A spring-driven striker in a high-voltage fuse link stays armed for up to twenty years. This part holds it back, and must let go when fault current reaches it.

- The spring pulls with 82 N on a ceramic cross pin, 4 mm in diameter.
- The pull is taken by two brass sleeves, 4 mm long, 2.125 mm either side of the striker's axis. Their far faces lie 43.8 and 41.8 mm from the cross pin's axis.
- The sleeves have a 0.6 mm bore when threaded on, and are then squeezed closed. The holes in front of them are 0.8 mm.
- Round the cross pin there is a blind pocket, 6 mm across, ending 3.5 mm beyond the pin's axis.
- Current enters at one sleeve and leaves at the other.
- A 0.25 mm nichrome wire in series melts at an estimated 12 A²s. This part must part first.
- It works in air, warmed by the fuse.
- Yearly need: 20,000.

One wire bent to a hairpin round the cross pin shares the pull between two legs and puts both in series for the current. Whichever leg parts, the striker is free.

The diameter of 0.25 mm is a compromise. Each leg carries 41 N, or 41 / 0.0491 = 835 MPa, which calls for spring-hard stainless 301. The wire is estimated to part at 7 A²s. At 0.3 mm that would rise to at least 7 × (0.3 / 0.25)⁴ = 14.5 A²s, and the nichrome would melt first.

A squeezed sleeve alone would hold by friction for twenty years. Each leg therefore ends in a cold-formed head, 0.4 mm across and 0.2 mm high, which bears on the sleeve's far face. It passes the open 0.6 mm bore, and the sleeve is closed beneath it. The bearing pressure is 41 / 0.0766 = 535 MPa, so both wire and heads need long-term pull tests.

The legs differ by 2 mm to suit the two sleeves. The bend clears the pocket's floor by 1.25 mm.

CAD program (FreeCAD, mm):

```python
"""Holding wire. Hairpin with a head at each end, as it lies in the striker.

Z = 0 is the striker's tip, 6.5 mm beyond the cross pin's axis; Z points from there to the sleeves.
"""

import FreeCAD as App
import Part
from FreeCAD import Vector

STROKE, OVERTRAVEL = 30, 0.5  # the pin is pushed in a little further while the ferrules are closed
PIN_COLLAR_L = 2.5
CROSS_D = 4
CROSS_AT = 6.5
GUIDE_L = 10
HOUSING_T = 0.5
PIN_L = GUIDE_L + STROKE + PIN_COLLAR_L
FLOOR_AT = PIN_L + OVERTRAVEL
PLATE_AT = FLOOR_AT + HOUSING_T
HOLD_D, HOLD_HEAD_D, HOLD_HEAD_H = 0.25, 0.4, 0.2  # spring-hard, with a cold-upset button head behind each ferrule
PLATE_T = 0.8
BUSH_L = 2
FERRULE_L = 4
LEG_X = (CROSS_D + HOLD_D) / 2
BUSH_AT = PLATE_AT + PLATE_T
ANCHORS = [(LEG_X, 0, BUSH_AT + BUSH_L), (-LEG_X, 0, BUSH_AT)]

ends = [Vector(x, y, z + FERRULE_L) for x, y, z in ANCHORS]
section = Part.Face(Part.Wire(Part.makeCircle(HOLD_D / 2, Vector(LEG_X, 0, CROSS_AT), Vector(0, 0, -1))))
wire = section.revolve(Vector(0, 0, CROSS_AT), Vector(0, 1, 0), 180)
legs = [Part.makeCylinder(HOLD_D / 2, end.z - CROSS_AT, Vector(end.x, end.y, CROSS_AT)) for end in ends]
heads = [Part.makeCylinder(HOLD_HEAD_D / 2, HOLD_HEAD_H, end) for end in ends]
wire = wire.multiFuse(legs + heads).removeSplitter()

result = wire
Part.show(result)
```
